Eight M5 cap screws, class 12.9, hold a robot's cast aluminium shoulder to the steel output of its base reducer. They stand on a 44 mm circle and pull with about 10 kN each, since friction alone must carry 120 N m of peak torque. The heads are 8.5 mm across. The casting yields at about 200 MPa and must not creep under them.

Design what goes between heads and casting. The seat is the flat floor of a round recess, 53.6 mm across and 1 mm deep, with a 27 mm cable bore in the middle. Everything has to come down through a 56 mm hole, 86 mm above the floor, and be placed by feel. 1,500 a year.

A bare head bears on π/4 × (8.5² − 5.5²) = 33 mm², which is about 300 MPa and would sink into the casting. Steel has to spread the load.

Eight loose washers would be hard to place down a deep well, so one ring serves all the screws. It is laser-cut from 1.5 mm C45 and deburred so that it lies flat. The 35 mm bore and 53 mm outside leave 0.25 mm beyond the heads on each side. The ring passes the 56 mm hole, drops into the recess with 0.3 mm to spare all round, which centres it, and clears the 27 mm cable bore.

With the load spreading at 45 degrees through 1.5 mm, each screw presses on an 11.5 mm circle, cut to the ring's 9 mm width: about 92 − 24 = 68 mm², or 147 MPa. That is below yield. The eight holes are 5.5 mm, so the screws drop in easily. The ring is blackened against rust.

CAD program (OpenSCAD, mm):

```openscad
// J1 clamp ring.

$fn = 96;

out_pcd = 44;
out_screw_clearance = 5.5;
out_screw_head = 8.5;  // ISO 4762
out_n = 8;
clamp_ring_t = 1.5;  // steel rings that spread the output screws' preload over the casting
eps = 0.01;

// Bore and outside of the ring under an output's screws.
bore = out_pcd - (out_screw_head + 0.5);
outside = out_pcd + (out_screw_head + 0.5);

difference() {
    cylinder(d = outside, h = clamp_ring_t);
    translate([0, 0, -eps])
        cylinder(d = bore, h = clamp_ring_t + 2 * eps);
    for (i = [0 : out_n - 1])
        rotate([0, 0, i * 360 / out_n])
            translate([out_pcd / 2, 0, -eps])
                cylinder(d = out_screw_clearance, h = clamp_ring_t + 2 * eps);
}
```
